Design the main body of a model glider's left wing, 6,000 a year. Spans are from the aircraft's centre line, chordwise places from the root's leading edge. It starts at 27 mm in a fuselage pocket, with a 180 mm chord 20 mm thick, and ends at 900 mm. A 10 mm spar tube lies 64 mm aft and 5 mm above the chord line, from 29 to 550 mm, with a root fitting 12.6 mm wide and 18 mm long round it. The aileron fills 228 to 560 mm, hinged on the upper skin 139 mm aft, 20° each way. Its servo, 23 x 12 x 23 mm, lies on its side at 312 to 335 mm, 79 to 102 mm aft, with a flat lead to the root, 76 mm aft. A 0.3 mm sticker covers servo and lead from 28 to 339 mm, and a film 12 mm wide on the upper skin hinges the aileron. A separate 3.8 mm belly panel runs from 31 to 800 mm, from 7 to 73.5 % of the chord. Lift reaches 32 N.

In solid foam this half would weigh about 0.14 m² × 12 mm × 150 g/l = 250 g, so it is a moulded foam shell, open below until the panel is glued in. The upper skin is 3.8 mm thick. Ribs of 4 mm stand at 170, 450, 560 and 680 mm, and the panel sits on a 3.5 mm ledge.

The spar carries the bending, so it lies in a solid bed with 4 mm of foam on either side. Foam is also left solid round the servo and its lead, which drop in from below. Every pocket opens downward, except the hinge film's shallow seat on top, and the mould needs no side cores.

The chord stays nearly constant to 560 mm, which suits a straight hinge and spar. Beyond that the wing narrows and its tip rises 60 mm for roll stability. The aileron bay's front flank slopes 13°, as its half of the V-groove that lets the surface swing down. The trailing edge is 3 mm thick, since foam beads fill no thinner.

The part in CadQuery (millimetres):

```python
"""Left wing, in the aircraft's frame: X runs aft, with the root's leading edge at 298; Y runs to the right from the centre line,
so this wing lies at negative Y; Z runs up, with the root's chord line at 88. The right wing is built first, then mirrored."""

import math
import cadquery as cq

DRAFT = 2  # pockets in foam
GLUE = 0.05  # bond line
WING_WALL = 3.8
RIB = 4
WING_Z = 88
WING_ROOT = 27
WING = [(20, 298, 478, WING_Z, 20), (290, 304, 475, WING_Z, 19.2), (560, 310, 472, WING_Z, 18.4), (650, 317, 471, 92, 17),
        (720, 327, 470, 99, 15.5), (780, 343, 471, 109, 13.5), (830, 368, 476, 121, 11), (870, 406, 486, 134, 8.5),
        (890, 443, 494, 143, 7), (900, 480, 499, 148, 6)]
CAMBER = 0.27  # of the thickness
EDGE = 1.5  # half the thickness of a trailing edge: foam fills no thinner
HINGE_GAP, HINGE_BEVEL, END_GAP = 1, 13, 1.2
TAPE_W = 12
TAPE_SINK = 0.25
AILERON_X, AILERON_SPAN, AILERON_SLOPE = 437, (228, 560), 9.5
AILERON_HORN_Y = 345
STOPPER_H = 6
STOPPER_HOLE_Z = 2
SERVO_L, SERVO_W, SERVO_UP, SERVO_DOWN, SERVO_AXIS = 22.8, 12.2, 6.8, 15.9, 6.1
SERVO_EARS = 32.3
SERVO_EAR_T = 2.5
SERVO_COLLAR_H = 4
SERVO_MID, SERVO_LEAD_Z = SERVO_AXIS - SERVO_L / 2, 4 - SERVO_DOWN
ARM_TOP = 15
ARM_R = 13.5
ARM_TIP_R = 2.5
ARM_PLAY, ARM_CLEAR = 0.1, 1
SERVO_TRAVEL = 45  # each way at full stick
ROD_Z = ARM_TOP + ARM_PLAY + STOPPER_HOLE_Z
AILERON_SERVO = (54, 5)
SPAR_X, SPAR_Z = 362, WING_Z + 5
SLEEVE_D = 10
SPAR_END = 550
PANEL_CHORD, PANEL_SPAN, PANEL_LEDGE, WING_RIBS = (0.07, 0.735), (31, 800), 3.5, (170, 450, 560, 680)
RETAINER_W = 12.6
RETAINER_L = 18
CHANNEL_X, CHANNEL_W, CHANNEL_DEEP = 374, 5, 3.2
COVER_SLOPE = 1.8
COVER_Z = WING_Z - 4.1
COVER_LEG_W, COVER_PAD, COVER_END = 11.6, (40, 31), 339


def row_at(rows, x):
    """The row at x, on curves that pass through the given rows and never overshoot them."""
    steps = [b[0] - a[0] for a, b in zip(rows, rows[1:])]
    rates = [[(v - u) / h for u, v in zip(a, b)] for a, b, h in zip(rows, rows[1:], steps)]
    inner = ([2 * p * q / (p + q) if p * q > 0 else 0 for p, q in zip(a, b)] for a, b in zip(rates, rates[1:]))
    slopes = [rates[0], *inner, rates[-1]]
    k = min(max(sum(r[0] <= x for r in rows) - 1, 0), len(steps) - 1)
    t, h = (x - rows[k][0]) / steps[k], steps[k]
    return [(1 + 2 * t) * (1 - t) ** 2 * a + t * (1 - t) ** 2 * h * p + t * t * (3 - 2 * t) * b + t * t * (t - 1) * h * q
            for a, b, p, q in zip(rows[k], rows[k + 1], slopes[k], slopes[k + 1])]


def even_rows(rows, count):
    """Rows at even steps along the outline: a loft through uneven sections bulges."""
    fine = [row_at(rows, rows[0][0] + (rows[-1][0] - rows[0][0]) * k / 2000) for k in range(2001)]
    run = [0]
    for a, b in zip(fine, fine[1:]):
        run.append(run[-1] + math.hypot(b[0] - a[0], 1.5 * (b[1] - a[1])))
    return [fine[sum(r <= run[-1] * k / (count - 1) for r in run) - 1] for k in range(count - 1)] + [fine[-1]]


def foil_point(row, share, side):
    """The point on the upper (side 1) or lower (-1) skin: NACA four-digit, with a blunt trailing edge."""
    span, nose, tail, level, thick = row
    half = 5 * thick * (0.2969 * share**0.5 - 0.126 * share - 0.3516 * share**2 + 0.2843 * share**3 - 0.1036 * share**4)
    mean = CAMBER * thick * (1 - ((share - 0.4) / (0.4 if share < 0.4 else 0.6)) ** 2)
    return cq.Vector(nose + share * (tail - nose), span, level + mean + side * (half + EDGE * (share + share**5) / 2))


def foil_section(row):
    points = [foil_point(row, (k / 10) ** 2, 1 if k > 0 else -1) for k in range(-10, 11)]
    return cq.Wire.assembleEdges([cq.Edge.makeSpline(points, parameters=list(range(21))), cq.Edge.makeLine(points[-1], points[0])])


def wing_skin():
    return cq.Workplane(obj=cq.Solid.makeLoft([foil_section(row) for row in even_rows(WING, 28)]))


def hinge_point(y):
    row = row_at(WING, y)
    return foil_point(row, (AILERON_X - row[1]) / (row[2] - row[1]), 1) - cq.Vector(0, 0, TAPE_SINK)


def aileron_hinge():
    """X runs aft, Y outwards along the hinge from the centre line."""
    inner, outer = (hinge_point(y) for y in AILERON_SPAN)
    origin = inner - (outer - inner) * (AILERON_SPAN[0] / (AILERON_SPAN[1] - AILERON_SPAN[0]))
    return cq.Plane(origin, (1, 0, 0), cq.Vector(1, 0, 0).cross(outer - inner)).location


COVER = cq.Location((CHANNEL_X, 0, COVER_Z), (0, 1, 0), -COVER_SLOPE)
HINGE = aileron_hinge()
# The servo lies on its side, with its shaft along the hinge
SERVO = HINGE * cq.Location((-AILERON_SERVO[0], AILERON_HORN_Y - ROD_Z, -AILERON_SERVO[1]))


def room(place, outline, depth, radius=0, draft=DRAFT):
    """A pocket with draft, from its outline at the mouth; a negative depth goes against the normal."""
    mouth = cq.Sketch().polygon([*outline, outline[0]])
    if radius:
        mouth = mouth.vertices().fillet(radius)
    return cq.Workplane(cq.Plane(place)).placeSketch(mouth).extrude(depth, taper=draft)


def frame(x0, x1, y0, y1):
    return [(x0, y0), (x1, y0), (x1, y1), (x0, y1)]


def behind_hinge():
    """All that lies aft of the fixed flank of the hinge's V-groove."""
    lip, deep = -HINGE_GAP / 2, 20
    flank = [(lip, 8), (lip, 0), (lip - deep * math.tan(math.radians(HINGE_BEVEL)), -deep)]
    place = HINGE * cq.Location((0, AILERON_SPAN[0], 0), (1, 0, 0), 90)
    return room(place, [*flank, (70, -deep), (70, 8)], AILERON_SPAN[0] - AILERON_SPAN[1], draft=0)


def tape_seat():
    half = (AILERON_SPAN[1] - AILERON_SPAN[0] - 4 * END_GAP) / 2 + 0.2
    place = HINGE * cq.Location((0, sum(AILERON_SPAN) / 2, 0), (0, 1, 0), AILERON_SLOPE)
    return room(place, frame(-TAPE_W / 2 - 0.2, TAPE_W / 2 + 0.2, -half, half), 3, draft=0)


def servo_outline(play):
    """A servo on its side, in its own x and z: case, ears and head."""
    rear, front = SERVO_MID - SERVO_L / 2 - play, SERVO_AXIS + play
    ear, low, high = SERVO_EARS / 2 + play, -play, SERVO_EAR_T + play
    bottom, top, head = -SERVO_DOWN - play, SERVO_UP + play, ARM_TOP + 1.2 + play
    return [(rear, bottom), (front, bottom), (front, low), (SERVO_MID + ear, low), (SERVO_MID + ear, high), (front + 2, high), (front + 2, head),
            (-10.5, head), (-10.5, top), (rear, top), (rear, high), (SERVO_MID - ear, high), (SERVO_MID - ear, low), (rear, low)]


def beside_servo(outline, start, end, radius=0):
    """A pocket with an outline in the servo's x (forward) and z (outwards), sunk upwards from start before its middle plane to end beyond it."""
    return room(SERVO * cq.Location((0, 0, -start)), [(-x, z) for x, z in reversed(outline)], start + end, radius)


def servo_pocket(start, end=SERVO_W / 2 + GLUE):
    return beside_servo(servo_outline(0.15 + (start + end) * math.tan(math.radians(DRAFT))), start, end)


def arm_sweep():
    """What arm, stopper and nut need over the servo's travel, in the servo's x and z."""
    half = ARM_R * math.sin(math.radians(SERVO_TRAVEL)) + ARM_TIP_R + ARM_CLEAR
    return frame(-half, half, SERVO_UP + SERVO_COLLAR_H - 0.2, ARM_TOP + STOPPER_H + ARM_CLEAR + 0.3)


def cover_outline(grow=0):
    """One sticker covers the lead's channel and the servo; x = 0 is the channel."""
    front, pad = -COVER_LEG_W / 2 - grow, COVER_END - COVER_PAD[1] - grow
    return [(front, WING_ROOT + 1 - grow), (-front, WING_ROOT + 1 - grow), (-front, pad), (front + COVER_PAD[0] + 2 * grow, pad),
            (front + COVER_PAD[0] + 2 * grow, COVER_END + grow), (front, COVER_END + grow)]


def arch(width, deep, y0, y1):
    """A groove from the lower skin with a round top about the spar."""
    return (
        cq.Workplane("XZ", origin=(SPAR_X, y0, SPAR_Z))
        .moveTo(-width / 2, -deep)
        .lineTo(width / 2, -deep)
        .lineTo(width / 2, 0)
        .threePointArc((0, width / 2), (-width / 2, 0))
        .close()
        .extrude(y0 - y1)
    )


def wing_layer(span, inset, side, offset):
    """What lies under the upper (side 1) or lower skin moved up by offset, within the belly panel's edges less inset."""
    wires = []
    for k in range(17):
        row = row_at(WING, span[0] + (span[1] - span[0]) * k / 16)
        first, last = PANEL_CHORD[0] + inset / (row[2] - row[1]), PANEL_CHORD[1] - inset / (row[2] - row[1])
        top = [foil_point(row, first + (last - first) * (i / 6) ** 1.4, side) + cq.Vector(0, 0, offset) for i in range(7)]
        corners = [top[-1], cq.Vector(top[-1].x + 0.3, row[0], row[3] - 9), cq.Vector(top[0].x - 0.3, row[0], row[3] - 9), top[0]]
        wires.append(cq.Wire.assembleEdges([cq.Edge.makeSpline(top, parameters=list(range(7))),
                                            *(cq.Edge.makeLine(a, b) for a, b in zip(corners, corners[1:]))]))
    return cq.Workplane(obj=cq.Solid.makeLoft(wires))


def servo_island(grow):
    """Solid foam round the lead's channel and the servo, which the belly panel leaves free."""
    x0, x1, (y0, y1) = CHANNEL_X - COVER_LEG_W / 2 - grow, CHANNEL_X + COVER_LEG_W / 2 + grow, (COVER_END - COVER_PAD[1] - grow, COVER_END + 15 + grow)
    x2 = x0 + COVER_PAD[0] + 2 * grow
    return room(cq.Location((0, 0, WING_Z - 12)), [(x0, 0), (x1, 0), (x1, y0), (x2, y0), (x2, y1), (x0, y1)], 32, draft=0)


def retainer_seat():
    return arch(RETAINER_W + 2 * GLUE, 12, WING_ROOT - 2, WING_ROOT + RETAINER_L + 0.1)


def wing_pockets():
    """All that is sunk into the right wing from below."""
    rebate = wing_layer(PANEL_SPAN, 0, -1, WING_WALL + GLUE).cut(servo_island(0.3))

    bed = SLEEVE_D / 2 + RIB
    floor = cq.Location((0, 0, WING_Z - 12))
    ribs = cq.Workplane("XY", origin=(0, 0, WING_Z - 12)).pushPoints([(SPAR_X, y) for y in WING_RIBS]).rect(200, RIB).extrude(50)
    hollow = (  # between ribs and the spar's bed
        wing_layer((PANEL_SPAN[0] + PANEL_LEDGE, PANEL_SPAN[1] - PANEL_LEDGE), PANEL_LEDGE, 1, -WING_WALL)
        .cut(servo_island(2))
        .cut(room(floor, frame(SPAR_X - bed, SPAR_X + bed, 0, WING_RIBS[2]), 50, draft=0))
        .cut(room(floor, frame(SPAR_X - bed - 1, SPAR_X, 0, WING_ROOT + RETAINER_L + RIB), 50, draft=0))
        .cut(ribs)
    )

    channel_end = (SERVO * cq.Location((0, SERVO_LEAD_Z + 3, 0))).toTuple()[0][1]
    lead_room = frame(-CHANNEL_W / 2 - 0.2, CHANNEL_W / 2 + 1.6, channel_end - 22, channel_end + 0.5)
    below_cover = COVER * cq.Location((0, 0, -1))
    return [rebate, hollow,
            arch(SLEEVE_D + 2 * GLUE, 12, WING_ROOT - 2, SPAR_END + 0.5), retainer_seat(),
            room(below_cover, frame(-CHANNEL_W / 2, CHANNEL_W / 2, WING_ROOT - 2, channel_end), CHANNEL_DEEP + 1),
            room(below_cover, lead_room, 11, 1),
            room(COVER, cover_outline(0.6), -3, draft=0),
            servo_pocket(9), beside_servo(arm_sweep(), 9, -2, 1.5),
            behind_hinge()]


def make_right_wing():
    inboard = cq.Workplane("XZ").center(390, WING_Z).rect(300, 100).extrude(-WING_ROOT)
    wing = wing_skin().cut(inboard)
    for tool in (*wing_pockets(), tape_seat()):
        wing = wing.cut(tool)
    return wing


def make_left_wing():
    return make_right_wing().mirror("XZ")


result = make_left_wing()
```
